- Closes the front of a truck's sheet cabinet, over steering gears and fuses. Opened by hand, only with a key.
- Datum: middle of the opening, and the cabinet's front surface. The opening is 466 x 539.
- Two hinges on the right: axis 224.5 from the middle and 7 behind the surface, at heights ±168. Each has a fixed neck, from the axis to 4 inboard of it and from 3 to 16 behind it. The door swings out 90°.
- A quarter-turn latch with a 22 mm barrel sits 190 left and 20 below the middle.
- At the left edge, centred 228.5 from the middle, a foam strip 10 wide has its face 13.5 behind the surface. The closed door should press it by 1 to 2 mm.
- Indoors; 120 a year.

A flat sheet this size would flex and leave a sharp edge to the hand. I fold three edges back by 15 mm: top, bottom and latch side. A hand still meets the cut edges when the door is open, so they are ground back 0.3 mm at 45°; they are drawn square. The left fold also reaches the foam strip and presses it by 1.5 mm.

The hinge side stays flat. A fold there would swing into the hinges' fixed necks as the door opens.

The door is 461 x 534, which leaves 2.5 mm all round when it is shut. The hinge side has less to spare for hinge and welding errors: at about 19° of opening, the door's front corner passes the back edge of the 2 mm cabinet sheet with only 0.6 mm between them. So the hinges are welded on with the door held in its opening by 2.5 mm shims. The material is 2 mm DC01, laser-cut and bent on a press brake. The folds stop short of the corners, so they do not meet and need no corner weld.

The latch's hole is 22.5 mm. It lies near the left fold, so the latch pulls the edge that has to seal.

CAD program (CadQuery, mm):

```python
"""Door."""

import cadquery as cq

SKIN, SKIN_BEND = 2, 2  # sheet of all covers, and its inside bend radius
DOOR_W = 461
DOOR_H = 534
DOOR_Z = 548
DOOR_LIP = 15
LATCH_X, LATCH_Z = -190, 528

t, r, u, v = SKIN, SKIN_BEND, DOOR_W / 2, DOOR_H / 2
b = t + r  # outside bend radius

# front sheet with the lip on its left side
side = (
    cq.Workplane("XY")
    .moveTo(-u, DOOR_LIP)
    .lineTo(-u, b)
    .tangentArcPoint((b - u, 0), relative=False)
    .lineTo(u, 0)
    .lineTo(u, t)
    .lineTo(b - u, t)
    .tangentArcPoint((t - u, b), relative=False)
    .lineTo(t - u, DOOR_LIP)
    .close()
    .extrude(v - t - r - 1, both=True)
)

# front sheet with the lips at bottom and top
ends = (
    cq.Workplane("YZ")
    .moveTo(DOOR_LIP, -v)
    .lineTo(b, -v)
    .tangentArcPoint((0, b - v), relative=False)
    .lineTo(0, v - b)
    .tangentArcPoint((b, v), relative=False)
    .lineTo(DOOR_LIP, v)
    .lineTo(DOOR_LIP, v - t)
    .lineTo(b, v - t)
    .tangentArcPoint((t, v - b), relative=False)
    .lineTo(t, b - v)
    .tangentArcPoint((b, t - v), relative=False)
    .lineTo(DOOR_LIP, t - v)
    .close()
    .extrude(u - t - r - 1, both=True)
)

# latch hole
latch = (
    cq.Workplane("XZ", origin=(LATCH_X, 0, LATCH_Z - DOOR_Z))
    .circle(22.5 / 2)
    .extrude(-t)
)

result = side.union(ends).cut(latch)
```
